Four keys on the outside of a robotic mower work switches on a board inside the hull, and rain must not follow. From the seat that the part lies on, the cover plate above is 2 mm thick with an opening of 15.2 x 62.2 mm; round this opening its underside has a recess 0.7 mm deep, 19.6 x 66.6 mm. The seat has a window of about 10 x 57 mm in the middle, and the board with the switches lies 12.7 mm below. The keys are 15 mm apart, and a finger should press one without moving the next. Output is 40,000 a year.

One silicone mat, compression moulded, does for keys, springs and seal together, and silicone stays soft in frost and sun.

Its rim is 19 x 66 mm and 0.85 mm thick. The plate's recess has only 0.7 mm of height, so it squeezes the rim by 0.15 mm all round and shuts out the rain.

The key strip fills the opening and stands 0.2 mm proud of the plate, where a finger can feel it. Three grooves, 0.8 mm wide and 0.6 mm deep, separate the keys so that each flexes alone.

Under each key a stem reaches 7.4 mm down through the window and leaves 5.3 mm above the board for the switch. It tapers from 4 to 3.4 mm, so it pulls out of the mould.

The part in CadQuery (millimetres):

```python
"""Key mat."""

import cadquery as cq

KEYPAD_T = 2
KEY_PITCH = 15
KEY_STRIP = (15, 62)


def oblong(length, width, r):
    return cq.Sketch().rect(length, width).vertices().fillet(r)


def key_places():
    return [(k - 1.5) * KEY_PITCH for k in range(4)]


flange = cq.Workplane("XY").placeSketch(oblong(KEY_STRIP[0] + 4, KEY_STRIP[1] + 4, 6)).extrude(0.85)
keys = (
    cq.Workplane("XY", origin=(0, 0, 0.85))
    .placeSketch(oblong(*KEY_STRIP, 4))
    .extrude(KEYPAD_T + 0.2 - 0.85, taper=3)
)
slits = (
    cq.Workplane("XY", origin=(0, 0, KEYPAD_T - 0.4))
    .pushPoints([(0, y + KEY_PITCH / 2) for y in key_places()[:-1]])
    .rect(12, 0.8)
    .extrude(3 - (KEYPAD_T - 0.4))
)

mat = flange.union(keys).cut(slits)  # lets each key flex alone

for y in key_places():
    peg = cq.Solid.makeCone(4 / 2, 3.4 / 2, 7.4, cq.Vector(0, y, 0), cq.Vector(0, 0, -1))
    mat = mat.union(cq.Workplane(obj=peg))

result = mat
```
